Close the top of a floor-standing electrical cabinet on a press loader, and complete the frame that its door seals against.

Datum: top edge of the cabinet's walls, middle of the rear wall's outer face; y towards the door, in mm.
- Walls: 1.5 sheet, 470 wide and 336 deep outside, with vertical corners of 3.5 outside radius. The roof is welded on.
- Door side: each side wall turns in by 28, which leaves an opening 414 wide with nothing across its top.
- Door gasket: 10 wide, lying in the plane y = 336, from 2.5 to 12.5 below the walls' top edge.
- Oil drips from the arm above; none may get in.
- Nothing stands on the roof.
- 300 a year.

With oil dripping from above, the roof's top face is closed except for two bend reliefs, about 2 × 5 mm, at the ends of the door lip; the weld fills them. It is one piece of 1.5 mm DC01, laser cut and bent once.

The flat covers the walls' full 470 × 336 mm outline with the same 3.5 mm corners, so the weld runs along an outside edge where it can be reached.

At the door a lip turns down 28 mm, the same depth as the side walls' returns, and completes the frame. The gasket needs flat sheet from 2.5 mm below the wall's edge. The bend's outside radius is 3.5 mm and the sheet lies on top of the walls, so the lip is flat from 2 mm down. Below the gasket 14 mm of lip remains. The lip is 413 mm long and drops between the returns with 0.5 mm to spare at each end. Left open, these two gaps would let oil in: they lead into the cabinet, and their top 2.5 mm lies above the gasket. So the weld runs on from the reliefs down the full 26.5 mm of both gaps, without a break, and is ground flush where the gasket lies.

The part in OpenSCAD (millimetres):

```openscad
// Cabinet roof.

$fn = 96;

BEND_R = 2;  // inside radius
SKIN = 1.5;  // sheet of all covers
CABINET_W = 470;
CABINET_D = 336;
CABINET_RETURN = 28;
OPENING_X = CABINET_W / 2 - CABINET_RETURN;
corner = BEND_R + SKIN;
eps = 0.01;

function arc(center, r, from, to, steps = 24) =
    [for (i = [0 : steps])
        let (a = from + (to - from) * i / steps)
        center + r * [cos(a), sin(a)]];

module rounded(w, h, r) {
    offset(r = r)
        square([w - 2 * r, h - 2 * r], center = true);
}

// Section of the lip, with y across and z up.
module lip() {
    bend = [CABINET_D - corner, SKIN - corner];
    polygon(concat(
        [[CABINET_D - 12, 0], [CABINET_D - 12, SKIN]],
        arc(bend, corner, 90, 0),
        [[CABINET_D, SKIN - CABINET_RETURN], [CABINET_D - SKIN, SKIN - CABINET_RETURN]],
        arc(bend, BEND_R, 0, 90)
    ));
}

// Roof, with a lip that frames the door's opening.
module cabinet_deck() {
    difference() {
        translate([0, CABINET_D / 2, 0])
            linear_extrude(SKIN)
                rounded(CABINET_W, CABINET_D, corner);
        translate([-OPENING_X - 1.5, CABINET_D - 5, -eps])
            cube([2 * (OPENING_X + 1.5), 5 + eps, SKIN + 2 * eps]);
    }
    rotate([90, 0, 90])
        linear_extrude(2 * (OPENING_X - 0.5), center = true)
            lip();
}

cabinet_deck();  // the weld fills the reliefs and the gaps at both ends of the lip
```
